A spray drone is reloaded by lifting out its empty tank and dropping in a full one. Design the tank body. Datum: the tray it stands on; nose to -y, mm.
- Holds 16 litres of pesticide or fertiliser; one gloved person carries it.
- It passes down through a frame opening, x ±123, y -135 to 41, corners 18, whose rubber rim stands in 2. The frame's top is at z 298, the rim's at 303.
- Above that there is room for x ±138, y -210 to 126, with front corners cut from (±63,-210) to (±138,-169), up to z 515.
- Two 6 mm pins at y -87, z 212 reach in to x ±115 and hold it down.
- Welded necks: spigot 30 at (0,-47) in the floor; spigot 94 at (0,-140,396), leaning 10° forward.
- 250 a year.

The opening limits the lower part, so the volume comes from height and from a head that spreads out above the frame. Below, the tank measures 240 × 170 mm; above, 272 × 332 mm. The head starts 8 mm above the frame, so the weight rests on the tray alone.

HDPE stands the chemicals and welds to the necks. At 250 a year I rotomould it, 3 mm thick: the tool is cheap, and the carrying loop comes out hollow in the same piece. The mould opens sideways, so the loop lies in the parting plane and the ribs run across.

Flat walls bulge under liquid, and there is little room for that. Four sunk ribs stiffen the rear wall and two the front, each about 10 mm deep; the bulge of a full tank has to be tested. Pockets in the sides, 7 mm deep, take the pins, with 1.5 mm of play below them. With sharp edges their wall wouldn't stay even, so their floors have radii of 3 mm and their rims 1.5 mm; that leaves each pin 2.5 mm of flat to bear on. The body's outer edges have 8 mm radii, so that the wall stays even. The other inward corners are still drawn sharp: where the head, its ridge, the filler's seat, the loop and the front wall's raised panel meet the rest. So are the ribs' ends; at all of these the wall won't stay even. Before the mould is made, these inward corners need radii of 3 mm, and the ribs' ends 1.5 mm.

The model, in FreeCAD:

```python
"""Tank. The top of the tray it stands on lies at z = 235 here, so every z is 235 more than in the brief."""

import math
import FreeCAD as App
import Part
from FreeCAD import Vector

ARM_Z = 505
PLATE_T = 1.9
CLAMP_H = 52
FRAME_HIGH = ARM_Z + CLAMP_H / 2
DECK_Z = FRAME_HIGH + PLATE_T
WEB_Y = -87
TANK_WALL, TANK_ROUND = 3, 8
WELL_X, WELL_FRONT, WELL_REAR, TANK_FLOOR = 120, -132, 38, 235
PANEL_X, PANEL_STEP = 95, 4
TANK_RIB, FRONT_RIB_ZS, REAR_RIB_ZS = (26, 13, 6), (426, 478), (296, 356, 416, 476)  # width, depth to the flanks' apex and radius; sunk ribs stiffen the front and rear walls, so that the full tank bulges less toward the frame
HEAD_X, HEAD_FRONT, HEAD_REAR, HEAD_FLAT, HEAD_CORNER_Y = 136, -208, 124, 62, -168
RIDGE_Z = 617
LOOP_R, LOOP_Y, LOOP_Z, LOOP_W, LOOP_T = 90, -6, 586, 32, 24
CAP_AT = (0, -145, 657)
CAP_LEAN = 10
FILLER_BORE = 88
FILLER_SEAT = -26.6
WELD_SPIGOT = 3
SUMP_Y = -47
SUMP_BORE = 24
LATCH_Z, LATCH_POCKET, LATCH_PLAY = 447, (26, 16, 7), 1.5
POCKET_FLOOR_R, POCKET_RIM_R = 3, 1.5  # they keep the wall even round the pockets
PLUNGER_PIN = 6
SIDES = (-1, 1)


def sin(degrees):
    return math.sin(math.radians(degrees))


def cos(degrees):
    return math.cos(math.radians(degrees))


def outline(corners):
    """A closed outline; a corner's third number is its radius."""
    points = [Vector(c[0], c[1], 0) for c in corners]
    bends = []
    for i, c in enumerate(corners):
        at = points[i]
        if len(c) > 2:
            before = (points[i - 1] - at).normalize()
            after = (points[(i + 1) % len(points)] - at).normalize()
            half = before.getAngle(after) / 2
            run = c[2] / math.tan(half)
            middle = at + (before + after).normalize() * (c[2] / math.sin(half) - c[2])
            bends.append((at + before * run, middle, at + after * run))
        else:
            bends.append((at, None, at))
    edges = []
    for i, (start, middle, end) in enumerate(bends):
        if middle is not None:
            edges.append(Part.Arc(start, middle, end).toShape())
        following = bends[(i + 1) % len(bends)][0]
        if end.distanceToPoint(following) > 1e-6:
            edges.append(Part.LineSegment(end, following).toShape())
    return Part.Face(Part.Wire(edges))


def rounded_rectangle(width, height, r):
    x, y = width / 2, height / 2
    return outline([(-x, -y, r), (x, -y, r), (x, y, r), (-x, y, r)])


def facing(a, b, c, way):
    """The facet through three points that faces roughly that way."""
    normal = (Vector(*b) - Vector(*a)).cross(Vector(*c) - Vector(*a))
    if normal.dot(Vector(*way)) < 0:
        normal = normal * -1
    return a, (normal.x, normal.y, normal.z)


def faceted(facets, inset=0):
    """The body behind all of its facets, each moved in by inset."""
    block = Part.makeBox(1200, 1200, 1200, Vector(-600, -600, -100))
    for at, way in facets:
        for s in SIDES if abs(way[0]) > 1e-9 else (1,):
            normal = Vector(s * way[0], way[1], way[2]).normalize()
            beyond = Part.makeBox(4000, 4000, 2000, Vector(-2000, -2000, 0))
            place = App.Placement(Vector(s * at[0], at[1], at[2]) - normal * inset, App.Rotation(Vector(0, 0, 1), normal))
            block = block.cut(beyond.transformed(place.toMatrix()))
    return block.Solids[0]


def offset(body, amount):
    """The body grown by amount, with round joints."""
    return Part.makeSolid(body.makeOffsetShape(amount, 0.0001, inter=True, join=0))


def room_in(body, wall):
    """What a skin of even thickness leaves inside a body."""
    return offset(body, -wall)


CAP_PLACE = App.Placement(Vector(*CAP_AT), App.Rotation(Vector(1, 0, 0), CAP_LEAN))
FILLER_PLACE = CAP_PLACE * App.Placement(Vector(0, 0, FILLER_SEAT), App.Rotation())
SUMP_PLACE = App.Placement(Vector(0, SUMP_Y, TANK_FLOOR), App.Rotation(Vector(1, 0, 0), 180))
TANK_WELL = [((WELL_X, 0, 0), (1, 0, 0)), ((0, WELL_FRONT + PANEL_STEP, 0), (0, -1, 0)), ((0, WELL_REAR, 0), (0, 1, 0)), ((WELL_X - 14, WELL_FRONT, 0), (1, -1, 0)), ((WELL_X - 14, WELL_REAR, 0), (1, 1, 0)),
             ((0, 0, TANK_FLOOR), (0, 0, -1)), ((0, 0, 570), (0, 0, 1))]
TANK_PANEL = [((PANEL_X, 0, 0), (1, 0, 0)), ((0, WELL_FRONT, 0), (0, -1, 0)), ((0, 0, 0), (0, 1, 0)), ((0, 0, TANK_FLOOR + PANEL_STEP), (0, 0, -1)), ((0, 0, 565), (0, 0, 1))]
TANK_HEAD = [((HEAD_X - 2, 0, 0), (1, 0, 0)), ((0, HEAD_FRONT, 0), (0, -1, 0)), ((0, 100, 0), (0, 1, 0)), facing((HEAD_FLAT, HEAD_FRONT, 0), (HEAD_X, HEAD_CORNER_Y, 0), (HEAD_X, HEAD_CORNER_Y, 1), (1, -1, 0)),
             facing((HEAD_X, HEAD_CORNER_Y, 604), (HEAD_X, 40, 590), (40, -195, 614), (0, 0, 1)), ((0, -195, 614), (0, 0.067, 1)), ((0, 0, DECK_Z + 10), (0, 0, -1))]
TANK_RIDGE = [((0, 0, RIDGE_Z), (0, 0, 1)), ((0, 60, RIDGE_Z), (0, -1, 1.1)), ((0, 114, RIDGE_Z), (0, 1, 0.25)), ((112, 0, RIDGE_Z), (1, 0, 0.72)), ((110, 72, RIDGE_Z), (1, -1, 1.5)),
              ((HEAD_X, 0, 0), (1, 0, 0)), ((0, HEAD_REAR, 0), (0, 1, 0)), ((0, 15, 0), (0, -1, 0)), ((0, 0, DECK_Z + 8), (0, 0, -1))]
TANK_PEDESTAL = [(tuple(FILLER_PLACE.Base), (0, -sin(CAP_LEAN), cos(CAP_LEAN))), ((0, HEAD_FRONT + 4, 0), (0, -1, 0)), ((68, -190, 612), (1, 0, 0.6)), ((0, -70, 605), (0, 1, 0.3)),
                 ((HEAD_FLAT - 4, HEAD_FRONT + 4, 0), (0.54, -1, 0)), ((0, 0, 580), (0, 0, -1))]


def tank_rib(way, grow=0):
    """The section of a rounded rib that is sunk that way along y into a wall, grown all round."""
    width, depth, r = TANK_RIB
    top = way * grow
    foot = width / 2 + grow * (math.sqrt(2) - 1)  # the flanks lean by 45 degrees
    apex = way * (depth + grow * math.sqrt(2))
    section = outline([(-way * r, -width), (top, -width), (top, -foot, r - grow), (apex, 0, r + grow), (top, foot, r - grow), (top, width), (-way * r, width)])
    return section.rotated(Vector(0, 0, 0), Vector(1, 1, 1), 120)  # x to y, y to z


def latch_pocket(side, rim=0, grow=0):
    """What a pocket takes out of that side, grown all round; a rim's radius flares its mouth."""
    width, height, depth = LATCH_POCKET
    depth += grow
    spread = grow / cos(2)
    inner = spread - depth * math.tan(math.radians(2))
    mouth = rounded_rectangle(width + 2 * spread, height + 2 * spread, 4 + spread).OuterWire
    floor = rounded_rectangle(width + 2 * inner, height + 2 * inner, 4 + inner).OuterWire.translated(Vector(0, 0, depth))
    pocket = Part.makeLoft([mouth, floor], True, True)
    pocket = pocket.makeFillet(POCKET_FLOOR_R + grow, [e for e in pocket.Edges if abs(e.CenterOfMass.z - depth) < 1e-4])
    if rim:
        w, h = width + 4 * rim, height + 4 * rim
        pocket = pocket.fuse(Part.makeBox(w, h, 2 * rim, Vector(-w / 2, -h / 2, -2 * rim)))  # lies outside the wall
        pocket = pocket.makeFillet(rim, [e for e in pocket.Edges if abs(e.CenterOfMass.z) < 1e-4
                                         and abs(e.CenterOfMass.x) < width / 2 + rim and abs(e.CenterOfMass.y) < height / 2 + rim])
    at = Vector(side * WELL_X, WEB_Y, LATCH_Z - PLUNGER_PIN / 2 - LATCH_PLAY + height / 2)
    turn = App.Rotation(Vector(0, 1, 0), Vector(0, 0, -side), Vector(-side, 0, 0), "ZXY")
    return pocket.transformed(App.Placement(at, turn).toMatrix())


def tank_body():
    """The outer form, without its ribs and pockets."""
    body = None
    for facets in (TANK_WELL, TANK_PANEL, TANK_HEAD, TANK_RIDGE, TANK_PEDESTAL):
        block = offset(faceted(facets, TANK_ROUND), TANK_ROUND)
        body = body.fuse(block).removeSplitter() if body else block
    loop = rounded_rectangle(LOOP_W, LOOP_T, TANK_ROUND)  # carrying loop
    loop = loop.translated(Vector(0, LOOP_Y - LOOP_R + LOOP_T / 2, LOOP_Z))
    body = body.fuse(loop.revolve(Vector(0, LOOP_Y, LOOP_Z), Vector(-1, 0, 0), 180)).removeSplitter()
    return body.Solids[0]


def sunk(body, rim=0, grow=0):
    """The body less its ribs and pockets. The room inside is drawn from sharp rims, since the wall is thicker than their radius."""
    for y, way, heights in ((WELL_FRONT, 1, FRONT_RIB_ZS), (WELL_REAR, -1, REAR_RIB_ZS)):
        for z in heights:
            rib = tank_rib(way, grow).translated(Vector(-WELL_X, y, z)).extrude(Vector(2 * WELL_X, 0, 0))
            body = body.cut(rib).removeSplitter()
    for s in SIDES:
        body = body.cut(latch_pocket(s, rim, grow)).removeSplitter()
    return body.Solids[0]


body = tank_body()
room = sunk(room_in(body, TANK_WALL), grow=TANK_WALL)
tank = sunk(body, rim=POCKET_RIM_R).cut(room)
for place, bore in ((FILLER_PLACE, FILLER_BORE), (SUMP_PLACE, SUMP_BORE)):
    opening = Part.makeCylinder(bore / 2 + WELD_SPIGOT, 4 * TANK_WALL, Vector(0, 0, -2 * TANK_WALL))
    tank = tank.cut(opening.transformed(place.toMatrix()))

result = tank.removeSplitter()
Part.show(result)
```
